A driverless pallet carrier rolls on two driven wheels, and this part joins each gearbox to its tyre. The gearbox output is a round end of 60 mm with six M6 threads, 11 mm deep, on a 44 mm circle; the housing behind it, 76 mm across, ends 6 mm short of the output's face. The polyurethane tyre is bonded on, 150 mm in bore and 46 mm wide. If the castors carry nothing, a wheel bears 3.3 kN; peak torque is 110 N m. A dust cap is held by one M6 screw on the axis, from outside. Workshop floors, coolant and chips; 120 a year.

Everything here is round about one axis, so the hub is turned from aluminium bar and then drilled. The rim is 150 mm across and 46 mm wide to match the tyre. Peak torque puts only 1.5 kN on the bond, about 0.07 MPa.

A web 12 mm thick lies against the gearbox. Behind it a 3 mm collar fits over the 60 mm output, so the wheel's load rests on that fit and not on the screws. It stays 3 mm away from the gearbox housing.

Six M6 screws carry the torque by friction: 6 × 9 kN × 0.15 × 22 mm = 178 N m, against 110. With a length of 20 mm they have 8 mm in the output's thread.

The outside is hollowed down to the web, which saves weight and lets a key reach the screws. The rim thickens from 9 mm at its edge to 12 mm at the web. An M6 thread in the middle takes the cap.

CAD program (FreeCAD, mm):

```python
"""Wheel hub."""

import math
import FreeCAD as App
import Part
from FreeCAD import Vector

WHEEL_W = 46
WHEEL_RIM = 150
CLEAR = {3: 3.4, 4: 4.5, 5: 5.5, 6: 6.6, 8: 9, 10: 11, 12: 13.5, 16: 17.5}
X, Y, Z = Vector(1, 0, 0), Vector(0, 1, 0), Vector(0, 0, 1)
CENTRE = [(0, 0)]


def polar(r, angle):
    return r * math.cos(math.radians(angle)), r * math.sin(math.radians(angle))


def ring(pcd, count, start=0):
    return [polar(pcd / 2, start + 360 * k / count) for k in range(count)]


def holes(z, points, d, depth):
    return [Part.makeCylinder(d / 2, depth, Vector(x, y, z - depth)) for x, y in points]


def turned(profile):
    """Revolves corners (r, z) about the z axis."""
    corners = [X * p[0] + Z * p[1] for p in profile]
    face = Part.Face(Part.makePolygon(corners + corners[:1]))
    return face.revolve(Vector(0, 0, 0), Z, 360)


WHEEL_SCREWS = ring(44, 6)

r = WHEEL_RIM / 2
hub = turned([(0, 0), (30.02, 0), (30.02, -3), (40, -3), (40, 0), (r - 1, 0), (r, 1), (r, WHEEL_W - 1), (r - 1, WHEEL_W), (r - 9, WHEEL_W), (r - 12, 12), (0, 12)])
hub = hub.cut(holes(12, WHEEL_SCREWS, CLEAR[6], 12) + holes(12, CENTRE, 6, 12))

result = hub.removeSplitter()
Part.show(result)
```
